The table carries a press brake's dies over 3,100 mm and is bent upward in its middle to offset the bed's bow. Zero is mid-length, on the surface where the dies stand.

- Dies: 60 mm square. Their back face must lie 30 behind the centre line.
- Base: two walls, 60.1 apart and 15 thick. Their tops are 12 below zero, but 10 below over the last 100 at each end, where the table rests. Plates close the ends at ±1,550.
- Four M10 screws pass through the front wall, 25 below zero, at x = ±488 and ±1,464. They can rise 2.
- Wedge between the walls: 14 ramps, 180 long, 200 apart from x = ±100, 74 below zero at their centres. They fall to the right at 0.055 x (1 - (x/1,550)²). It moves 40 right and lifts the middle 2.2. Its left lug reaches 62 below zero.

Load: 506 kN per metre. 150 a year.

The table must bend with the wedge yet carry the dies on a true face. It is one bar of C45. Bent by 2.2 over 3,000, it sees 8 x 2.2 / 3,000² x 38 x 210,000 = 16 MPa.

A 60 wide tongue runs between the base's walls. Its 14 feet match the ramps' slopes. Each foot is 120 long and set 15 right of centre, so it stays on its ramp through all 40 of travel. Flat, it would carry 101,000 / (120 x 60) = 14 MPa, but only while the table is straight. At full crowning the table tilts by 2 x 2.2 x 1,300 / 1,550² = 0.0024 at the outermost feet, which opens 0.29 over a foot's length, so flat feet would bear on one edge. Their soles are therefore convex along the table, to a radius of 15,000, which takes 0.12 off both ends of each. The contact then moves only 15,000 x 0.0024 = 36 from the foot's middle, and its peak pressure is about 64 MPa. Left of the feet, the underside clears the wedge's lug by 2.

Shoulders 84 wide rest on the base's end lands, so only the middle rises. The length is 3,098.6, and the end plates keep the wedge from dragging the table along.

The die slot is 60.2 wide and 12 deep. Twelve M6 set screws in its front lip push the dies against the back wall, which is the reference.

Two M10 holes in the slot's floor, at x = ±800, take eye bolts to lift the table's 112 kg. They are 20 deep, because a DIN 580 eye bolt has 17 of thread: in a hole of 16 its collar would stand 1 off the floor, and a slanting sling could bend it.

The bar is rough-milled, stress relieved, then finished, because so long a slotted bar would warp.

The model, in build123d:

```python
"""Table. Heights are from the floor: the dies stand at z = 930, which is the brief's zero. The front is at -y. The sizes of frames, hoods, cabinet and cable ties don't shape it."""

from build123d import *

X, Y, Z = Vector(1, 0, 0), Vector(0, 1, 0), Vector(0, 0, 1)
CUT = Mode.SUBTRACT
SIDES = (-1, 1)  # left, right


def about(middle, width):
    return middle - width / 2, middle + width / 2


def row(count, pitch, middle=0):
    return [middle + (k - (count - 1) / 2) * pitch for k in range(count)]


def block(x, y, z, mode=Mode.ADD):
    """A box between two limits on each axis."""
    with Locations(tuple(sum(span) / 2 for span in (x, y, z))):
        Box(*(abs(b - a) for a, b in (x, y, z)), mode=mode)


def rounds(starts, way, d, length, mode=Mode.ADD):
    """Round bosses, or holes, that run from each start along way."""
    with Locations(*[Plane(Vector(start), z_dir=way).location for start in starts]):
        Cylinder(d / 2, length, align=(Align.CENTER, Align.CENTER, Align.MIN), mode=mode)


def outline(plane, corners):
    """A sketch through corners (u, v), or (u, v, radius) where they are rounded."""
    with BuildSketch() as sketch:
        Polygon(*[corner[:2] for corner in corners], align=None)
        for u, v, radius in [corner for corner in corners if len(corner) == 3]:
            fillet(sketch.vertices().sort_by_distance((u, v, 0))[0], radius)
    return plane * sketch.sketch


def prism(axis, span, corners, mode=Mode.ADD):
    """An outline extruded over span: corners are (y, z) along X, (x, z) along Y, (x, y) along Z."""
    plane = Plane.YZ if axis is X else Plane.XZ if axis is Y else Plane.XY
    extrude(outline(plane, corners).moved(Pos(axis * min(span))), amount=abs(span[1] - span[0]), dir=axis, mode=mode)


SHEET = 2  # covers; every bend has an inside radius of one thickness
PITCH = {4: 0.7, 5: 0.8, 6: 1, 8: 1.25, 10: 1.5, 12: 1.75, 16: 2, 20: 2.5, 24: 3, 30: 3.5}
CAP = "ISO4762"
GRUB = "ISO4026"


class Screws:
    """A pattern of like screws. at: under their heads; way: where they point; grip: what they pass before their thread; sunk: depth of the counterbore."""
    def __init__(self, standard, d, length, grip, way, at, sunk=0):
        self.standard, self.d, self.length, self.grip, self.way, self.at, self.sunk = standard, d, length, grip, way, at, sunk

    def past(self, depth):
        return [Vector(p) + self.way * depth for p in self.at]


def tapped(*patterns, through=0):
    for s in patterns:
        rounds(s.past(s.grip), s.way, s.d, through or s.length - s.grip + 2 * PITCH[s.d], CUT)


class Bores:
    """Like holes that take no screw of the machine. at: their mouths; way: into the piece."""
    def __init__(self, d, depth, way, at):
        self.d, self.depth, self.way, self.at = d, depth, way, at

    def places(self, depth=0):
        return [Plane(Vector(p) + self.way * depth, z_dir=-self.way).location for p in self.at]


def bores(*each):
    for holes in each:
        rounds(holes.at, holes.way, holes.d, holes.depth, CUT)


LENGTH = 3100  # bend length
FRAME_X, FRAME_T = 1330, 60  # side frames and cylinders
FRAME_IN, FRAME_OUT = about(FRAME_X, FRAME_T)
FRAME_TOP = 2440
THROAT = 410
SCALE_FRAME_X = (1388, 1403)
SCALE_Y = 205
SCALE_HEAD_Z = 1550
LINK_X = (1406, 1421)
SCALE_ROD = 80
LINK_Z = SCALE_HEAD_Z - SCALE_ROD
DIE = 60
DIE_SEAT = 930
CROWN_WALL = 45
CROWN_TOP = 918
CROWN_SLOT = 30
TABLE_HALF, TABLE_TOP, TABLE_UNDER, TABLE_LIP, TABLE_PLAY = 42, 942, 870, CROWN_TOP + 2, 1.4
DIE_BED = (-DIE / 2 - 0.2, DIE / 2)  # takes a 60 die
RAMPS = row(14, 200)
RAMP_Z = 856
RAMP_SLOPE = 0.055
SOLE_R = 15000  # the feet's soles are convex along the table, so that they don't bear on an edge when it bends
WEDGE_LAND = RAMP_Z - 8
WEDGE_EYES, TABLE_EYES = [Bores(10, deep, -Z, [(x, 0, z) for x in about(0, 1600)]) for deep, z in ((16, WEDGE_LAND), (20, DIE_SEAT))]  # the table's take the 17 of thread of a DIN 580 eye bolt
TABLE_SCREWS = Screws(CAP, 10, 30, 15.2, Y, [(x, -CROWN_WALL - 0.2, 905) for x in row(4, 976)])
DIE_SCREWS = Screws(GRUB, 6, 12, 0, Y, [(x, -TABLE_HALF, DIE_SEAT + 6) for x in row(12, 270)])
HOOD_Z = (1922, 2737)
FASCIA_Z = (2180, 2720)
NOTCH_Z = 2280
LAMP_LONG = 1720
LAMP_Y = (-85, -55)
LAMP_ENTRY = Bores(12, SHEET, Z, [(30 - LAMP_LONG / 2, sum(LAMP_Y) / 2, NOTCH_Z)])
BOSS_HIGH = 15  # welded bosses, tapped M8
CABINET_Y = (620, 1420)
CABINET_Z = (880, 2080)
CABINET_DEEP = 278
CABINET_DOOR_DEEP = 20
CABINET_FACE = -FRAME_OUT - CABINET_DEEP - 2 - CABINET_DOOR_DEEP
CABINET_MOUTH = -FRAME_OUT - CABINET_DEEP
MOUNT_T = 3
MOUNT_FACE = -FRAME_OUT - SHEET - BOSS_HIGH - MOUNT_T


def on_cabinet(y, z, x=CABINET_FACE):
    return Plane((x, y, z), x_dir=-Y, z_dir=-X).location


class Module:
    """What clips onto a rail. wide: along it; ways: wire entries in its upper and in its lower side."""
    def __init__(self, wide, high, deep, ways):
        self.wide, self.high, self.deep, self.ways = wide, high, deep, ways


MODULES = {"End clip": Module(9.5, 48, 35, 0), "Terminal strip": Module(31.2, 48, 47, 6), "Valve terminals": Module(72.8, 48, 47, 14), "Supply terminals": Module(51, 48, 47, 5), "Motor terminals": Module(40.8, 48, 47, 4),
           "Pump breaker": Module(54, 85, 74, 3), "Pump contactor": Module(55, 114, 135, 4), "Soft starter": Module(45, 125, 120, 4), "Crowning breaker": Module(45, 97, 92, 3),
           "Crowning contactor": Module(45, 58, 78, 4), "Drive breaker": Module(18, 85, 74, 1), "Supply breaker": Module(18, 85, 74, 1), "Power supply": Module(85, 125, 130, 6),
           "Circuit protector": Module(36, 90, 80, 4), "Safety controller": Module(135, 100, 115, 25), "Axis controller": Module(130, 100, 80, 17), "Valve amplifier": Module(110, 100, 80, 18)}
RAIL_ROWS = {1050: ["Terminal strip"] * 11 + ["Supply terminals"], 1295: ["Circuit protector", "Safety controller", "Axis controller", "Valve amplifier"],
             1590: ["Drive breaker", "Supply breaker", "Power supply", "Crowning contactor", "Crowning contactor", "Crowning breaker", "Soft starter", "Pump contactor", "Pump breaker"],
             1850: ["Terminal strip"] * 2 + ["Valve terminals"] * 2 + ["Terminal strip", "Motor terminals"]}  # height of the rail -> what it carries, from the front of the machine backward
DIN_RAIL_Y = 1030
DUCT_Z = (1155, 1435, 1745)
TERMINAL_RAILS, DUCTS = [[Plane((MOUNT_FACE, DIN_RAIL_Y, z), x_dir=Y, z_dir=-X).location for z in heights] for heights in (RAIL_ROWS, DUCT_Z)]
SERVO_DRIVE = on_cabinet(722, 1590, MOUNT_FACE)
BOND_GLAND = Plane((-FRAME_OUT - 60, CABINET_Y[0] + 42, CABINET_Z[0]), z_dir=-Z).location  # for the frame's earth wire


def rail_row(k):
    """Names and places of what the k-th rail carries, between two end clips."""
    names = ["End clip", *list(RAIL_ROWS.values())[k], "End clip"]
    widths = [MODULES[name].wide for name in names]
    return [(name, TERMINAL_RAILS[k] * Pos(sum(widths[:n]) + (widths[n] - sum(widths)) / 2, 0, 2)) for n, name in enumerate(names)]


def clipped(name):
    return [place for k in range(len(RAIL_ROWS)) for other, place in rail_row(k) if other == name]


def entry(place, rank=0):
    """The gland in the cabinet's floor or roof that lines up with a place on the mounting plate; glands stand in two ranks."""
    upper = place.position.Z > max(DUCT_Z)
    return Plane((MOUNT_FACE - 50 - 40 * rank, place.position.Y, CABINET_Z[upper]), z_dir=Z if upper else -Z).location


CABINET_GLANDS = [entry(strip, k % 2) for k, strip in enumerate(clipped("Terminal strip"))] + [BOND_GLAND] + [entry(SERVO_DRIVE * Pos(x, 0, 0), 1) for x in about(0, -40)]


def ramp(middle, x):
    """A point of the wedge ramp about middle: the ramps are steepest in the middle of the bed."""
    return middle + x, RAMP_Z - x * RAMP_SLOPE * (1 - (middle / (LENGTH / 2)) ** 2)


def table_sole(middle):
    """The left end, middle and right end of a foot's convex sole, whose middle touches the ramp."""
    relief = 60 ** 2 / (2 * SOLE_R)
    return [(x, z + off) for (x, z), off in zip([ramp(middle, at) for at in (-45, 15, 75)], (relief, 0, relief))]


ties = {}  # name -> the copy that its mount sticks on, and the mount's place


def stick(name, on, at, out, along):
    ties[name] = on, Plane(at, x_dir=along, z_dir=out).location


for s, hand in zip(SIDES, ("left", "right")):
    n, frame = (3 + s) // 2, f"{hand.title()} side frame-1"
    stick(f"{hand} link", f"Scale link-{n}", (s * LINK_X[1], 110, LINK_Z + 15), X * s, -Z)
    stick(f"{hand} scale", f"Scale frame-{n}", (s * SCALE_FRAME_X[1], SCALE_Y + 52, 1620), X * s, Z)
    for name, z in (("high", 1300), ("low", 760)):
        stick(f"{hand} throat {name}", f"Scale frame-{n}", (s * SCALE_FRAME_X[1], THROAT + 55, z), X * s, -Z)
    for name, y, z, along in (("rear", 1400, 200, Z), ("middle", 1000, 470, -Y)):
        stick(f"{hand} {name}", frame, (s * FRAME_IN, y, z), X * -s, along)
    stick(f"{hand} top", frame, (s * FRAME_X, 640, FRAME_TOP), Z, Y)
stick("fascia", "Fascia-1", (LAMP_ENTRY.at[0][0], LAMP_Y[0], FASCIA_Z[1] - SHEET), -Z, Y)
for name, x in (("inner", -1020), ("outer", -1380)):
    stick(f"hood {name}", "Hood top-1", (x, 20, HOOD_Z[1] - SHEET), -Z, -X)
stick("lamp", "Left side frame-1", (-FRAME_OUT, 740, 2340), -X, Y)
stick("pendant", "Left side frame-1", (-FRAME_OUT, 545, 2070), -X, Z)
for name, place in zip(("servo encoder", "servo motor"), CABINET_GLANDS[-2:]):
    stick(name, "Mounting plate-1", (MOUNT_FACE, place.position.Y, 1220), -X, Z)
stick("drive", "Mounting plate-1", (MOUNT_FACE, 745, DUCT_Z[2]), -X, Y)
stick("wall", "Cabinet-1", (CABINET_MOUTH + 80, CABINET_Y[1] - SHEET, 1060), -Y, Z)
for name, y, z in (("door", 1365, 1530), ("fan", 1235, 1400)):
    stick(name, "Cabinet door-1", (CABINET_FACE + SHEET, y, z), X, Z)

span = about(0, LENGTH - TABLE_PLAY)
with BuildPart() as table:
    with BuildSketch(Plane.XZ.offset(-CROWN_SLOT)):  # the tongue and its feet
        with BuildLine():
            corners = [(span[1], TABLE_UNDER), (span[1], TABLE_LIP), (span[0], TABLE_LIP), (span[0], TABLE_UNDER)]
            for x in RAMPS:
                sole = table_sole(x)
                Polyline(*corners, (x - 45, TABLE_UNDER), sole[0])
                ThreePointArc(*sole)
                corners = [sole[-1], (x + 75, TABLE_UNDER)]
            Polyline(*corners, (span[1], TABLE_UNDER))
        make_face()
    extrude(amount=2 * CROWN_SLOT)
    block(span, about(0, 2 * TABLE_HALF), (TABLE_LIP, TABLE_TOP))
    block(span, DIE_BED, (DIE_SEAT, TABLE_TOP), CUT)
    tapped(TABLE_SCREWS)
    tapped(DIE_SCREWS, through=TABLE_HALF - DIE / 2)
    bores(TABLE_EYES)

result = table.part
```
